Backbone of the tester's pressing unit. Datum: middle of its lower rear edge; x right, y forward, z up.
- Rear: carriage with M4 threads (±31, 250/264), M3 clearance holes (±30, 44/61), and two 7 mm heads standing 4 proud (±9, 169.6).
- Front: two 12 mm rails, 205 long, x ±25, middle z 113, M3 every 25.
- Three brackets hold a ball screw and its motor at x 0, y 55. Widths, heights and rear threads: 74, z 0–10, M4 (0/±32, 5); 74, z 218–236, M5 (±20, 227); 54, z 278–288, M4 (±20, 283).
- Rear cable post: M5 threads (±22, 338), (±30, 305); port 38 x 18 at z 314.
- Hood, 82 inside: M3 at both sides, y 6, z 17/200.
- Two M4 earth points near the port.

Pairs are (x, z). Load: 127 N along the screw. 60 yearly.

The screw runs freely only if its three brackets line up with each other and with the rails. So one plate locates them all, and their seats are milled in one set-up. It is 6061, 82 x 350 x 12, as wide as the hood's inside, and anodised. The film insulates, so the two earth threads, and a 10 mm circle round each on the front, are masked and stay bare metal.

Each rail lies in a groove 1 mm deep and 14 wide, against the groove's inner shoulder. The rails thus stand parallel without a gauge.

Each bracket stands in a pocket 2 mm deep with 0.04 mm of side play. The pocket's upper wall squares it, and relieved corners let a square block seat fully. Its screws come from behind, counterbored so that the back stays flat on the carriage.

Two 9 mm holes give room for the carriage's screw heads and let a key reach them. The upper carriage screws go in from the front. The cable port is cut straight through.

The model, in CadQuery:

```python
"""Z plate."""

import math
import cadquery as cq

PITCH = {3: 0.5, 4: 0.7, 5: 0.8, 8: 1.25, 10: 1.5}
CLEAR = {3: 3.4, 4: 4.5, 5: 5.5, 8: 9, 10: 11}  # ISO 273 medium
CBORE = {3: (6.5, 3.4), 4: (8, 4.4), 5: (9.5, 5.4), 8: (14, 8.6)}  # for ISO 4762 heads
BEAM_Z = 651
SEAT = 1  # depth of the datum grooves
RAIL_12 = (12, 8, 25, 3, 6, 4.5)
BELT_PITCH = 3
BELT_BACK = 1.2
PITCH_LINE = 0.38
PULLEY_TEETH = 20
CLAMP_T = 12
CLAMP_Y = round(PULLEY_TEETH * BELT_PITCH / (2 * math.pi) - PITCH_LINE, 2) + BELT_BACK
NECK_W = 2
CLAMP_MID = CLAMP_Y + CLAMP_T / 2
CLAMP_FIXING = [(x, CLAMP_MID + NECK_W / 2) for x in (-9, 9)]
Z_FOOT = 464
CARRIAGE_MID = BEAM_Z - Z_FOOT
Z_PLATE_W, Z_PLATE_T, Z_PLATE_H = 82, 12, 350
TAIL_SCREWS, Z_SPARE_HOLE = [(x, z) for x in (-30, 30) for z in (44, 61)], (0, 16)
Z_PLATE_SCREWS = [(x, z) for x in (-31, 31) for z in (250, 264)]
Z_GAUGE = 50
Z_RAIL = (205, 8)
Z_RAIL_MID = 113
SHELF_W = 74
END_PLATE_T = 10
END_SCREWS = (-32, 0, 32)
SHELF_BACK, SHELF_FIT, SHELF_ROOM = Z_PLATE_T - 2, 0.04, 0.3  # end plate, thrust block and servo plate stand in pockets that line their bores up
THRUST_Z = (218, 236)
SHELF_SCREWS = (-20, 20)
SERVO_PLATE_W, SERVO_PLATE_Z = 54, (278, 288)
Z_HOUSING_SCREWS = [(6, 17), (6, 200)]
CHAIN_POST_SCREWS = [(-22, 338), (22, 338), (-30, 305), (30, 305)]
CABLE_PORT, CABLE_PORT_Z = (38, 18), 314
Z_LUGS = [(-33, 322), (33, 322)]


def across(size, middle=0):
    return middle - size / 2, middle + size / 2


def tap_drill(m):
    return round(m - PITCH[m] + 0.01, 1)


def row(xs, y):
    return [(x, y) for x in xs]


def rail_holes(rail, count):
    return [(k - (count - 1) / 2) * rail[2] for k in range(count)]


def shelf_pocket(face, width, span):
    """Its sides centre a block and its upper wall squares it; the corners are relieved for the cutter."""
    length, height = width + SHELF_FIT, span[1] - span[0] + SHELF_ROOM
    middle = (sum(span) - SHELF_ROOM) / 2
    depth = Z_PLATE_T - SHELF_BACK
    reliefs = (
        face.moveTo(0, middle)
        .rect(length - 3.2, height - 3.2, forConstruction=True)
        .vertices()
        .circle(5 / 2)
        .extrude(-depth)
    )
    return face.moveTo(0, middle).rect(length, height).extrude(-depth).union(reliefs)


CARRIAGE_CLAMP = [(x, CARRIAGE_MID - y) for x, y in CLAMP_FIXING]
Z_RAIL_SCREWS = [(x, Z_RAIL_MID + z) for x in across(Z_GAUGE) for z in rail_holes(RAIL_12, Z_RAIL[1])]
THRUST_SCREWS, SERVO_PLATE_SCREWS = row(SHELF_SCREWS, sum(THRUST_Z) / 2), row(SHELF_SCREWS, sum(SERVO_PLATE_Z) / 2)

# Both faces are seen from outside, with Z up
front = cq.Workplane(cq.Plane(origin=(0, Z_PLATE_T, 0), xDir=(-1, 0, 0), normal=(0, 1, 0)))
back = cq.Workplane("XZ")

plate = cq.Workplane("XY").box(Z_PLATE_W, Z_PLATE_T, Z_PLATE_H, centered=(True, False, False))

grooves = (
    front.pushPoints(row(across(Z_GAUGE + 2), Z_RAIL_MID))
    .rect(RAIL_12[0] + 2, Z_RAIL[0] + 8)
    .extrude(-SEAT)
    .edges("|Y")
    .fillet(3.5)
)
plate = plate.cut(grooves)

for width, span in ((SHELF_W, (-END_PLATE_T, END_PLATE_T)), (SHELF_W, THRUST_Z), (SERVO_PLATE_W, SERVO_PLATE_Z)):
    plate = plate.cut(shelf_pocket(front, width, span))

cable_port = front.moveTo(0, CABLE_PORT_Z).rect(*CABLE_PORT).extrude(-Z_PLATE_T).edges("|Y").fillet(7)
plate = plate.cut(cable_port)

# Rail screws, M3 from the floor of the grooves
plate = (
    plate.copyWorkplane(front.workplane(offset=-SEAT))
    .pushPoints(Z_RAIL_SCREWS)
    .hole(3, 6)
    .pushPoints(Z_RAIL_SCREWS)
    .hole(tap_drill(3), 6 + 3 * PITCH[3])
)

plate = (
    plate.copyWorkplane(front)
    .pushPoints(CARRIAGE_CLAMP)
    .hole(9)  # room for the two screw heads on the carriage, and for their key
    .pushPoints(Z_LUGS)
    .hole(4)
    .pushPoints(Z_PLATE_SCREWS)
    .cboreHole(CLEAR[4], *CBORE[4])
    .pushPoints(CHAIN_POST_SCREWS)
    .cboreHole(CLEAR[5], *CBORE[5])
)

plate = (
    plate.copyWorkplane(back)
    .pushPoints(row(END_SCREWS, END_PLATE_T / 2) + SERVO_PLATE_SCREWS)
    .cboreHole(CLEAR[4], *CBORE[4])
    .pushPoints(THRUST_SCREWS)
    .cboreHole(CLEAR[5], *CBORE[5])
    .pushPoints([*TAIL_SCREWS, Z_SPARE_HOLE])
    .hole(3)
)

# Housing screws, M3 in both long edges
edge = cq.Workplane("YZ", origin=(Z_PLATE_W / 2, 0, 0))
housing_holes = (
    edge.pushPoints(Z_HOUSING_SCREWS)
    .circle(3 / 2)
    .extrude(-6)
    .union(edge.pushPoints(Z_HOUSING_SCREWS).circle(tap_drill(3) / 2).extrude(-(6 + 3 * PITCH[3])))
)
plate = plate.cut(housing_holes).cut(housing_holes.mirror("YZ"))

result = plate
```
